A toy's drum spins on the flat end of a fixed steel pin, and needs a bearing between them. Measure from the pin's end face, up positive, in mm.

The pin is 5 in diameter, and its end edge is rounded by 0.5. A collar on it, 7.5 across, has its top at -9.5. The drum offers a blind bore of 8.4 diameter from -3 up to a closed end at +2; the drum's hub round it has a radius of 6.

The bearing turns with the drum, at a few turns a second, greased. A hard push on the toy presses it down with 200 N. At final assembly the pin is brought to it unseen, and the drum may then hang up to 3 off centre. We fit one in each toy, so 100,000 a year.

The bearing must rub as little as possible and find the pin by itself. It is injection moulded in acetal, which runs well on greased steel.

It is a cap. Its 2 mm floor stands on the pin's end, so friction acts within a 2 mm radius. The contact area is π x 2² = 12.6 mm², which sees 16 MPa under 200 N. The bore is 5.3 mm wide, with 0.15 mm of play a side, and guides the pin over about 4 mm.

The outside is 8.5 mm, a press fit of 0.1 mm in the drum, and the top rests on the bore's closed end, so the thrust does not depend on the grip.

Below, a funnel opens to 5.65 mm radius. The pin's flat end has a radius of 2 mm, so the funnel catches it up to 3.6 mm off centre, against the 3 mm that can occur. It ends at -8, 1.5 mm above the pin's collar.

CAD program (FreeCAD, mm):

```python
"""Pivot bush."""

from math import radians, sin, tan
import FreeCAD as App
import Part
from FreeCAD import Vector

WALL = 2
ROOT = 0.5
LEAST_DRAFT = 0.6
PLAY = 0.25
BUSH_D = 8.5
BUSH_BORE = 5.3
BUSH_DEPTH = 5
FUNNEL = 3


def lean(height, angle):
    return abs(height) * tan(radians(angle))


def section(*corners):
    """A polygon; a third number rounds that corner."""
    points = [Vector(corner[0], 0, corner[1]) for corner in corners]
    edges = []
    first = last = None
    for i, corner in enumerate(corners):
        start = end = point = points[i]
        arc = None
        if len(corner) == 3:
            radius = corner[2]
            back = (points[i - 1] - point).normalize()
            ahead = (points[(i + 1) % len(points)] - point).normalize()
            half = back.getAngle(ahead) / 2
            start = point + back * (radius / tan(half))
            end = point + ahead * (radius / tan(half))
            middle = point + (back + ahead).normalize() * (radius / sin(half) - radius)
            arc = Part.Arc(start, middle, end).toShape()
        if last is None:
            first = start
        else:
            edges.append(Part.LineSegment(last, start).toShape())
        if arc:
            edges.append(arc)
        last = end
    edges.append(Part.LineSegment(last, first).toShape())
    return Part.Face(Part.Wire(edges))


def revolved(*corners):
    """Revolves a half section of (radius, height) corners about z."""
    return section(*corners).revolve(Vector(0, 0, 0), Vector(0, 0, 1), 360)


bore, mouth = BUSH_BORE / 2, -BUSH_DEPTH - FUNNEL
bush = revolved((0, 0), (0, WALL), (BUSH_D / 2, WALL, ROOT), (BUSH_D / 2, -BUSH_DEPTH + ROOT), (bore + FUNNEL + 1, mouth + 1), (bore + FUNNEL + 1, mouth),
                (bore + FUNNEL, mouth), (bore + lean(BUSH_DEPTH, LEAST_DRAFT), -BUSH_DEPTH, 1), (bore, 0, PLAY))

result = bush
Part.show(result)
```
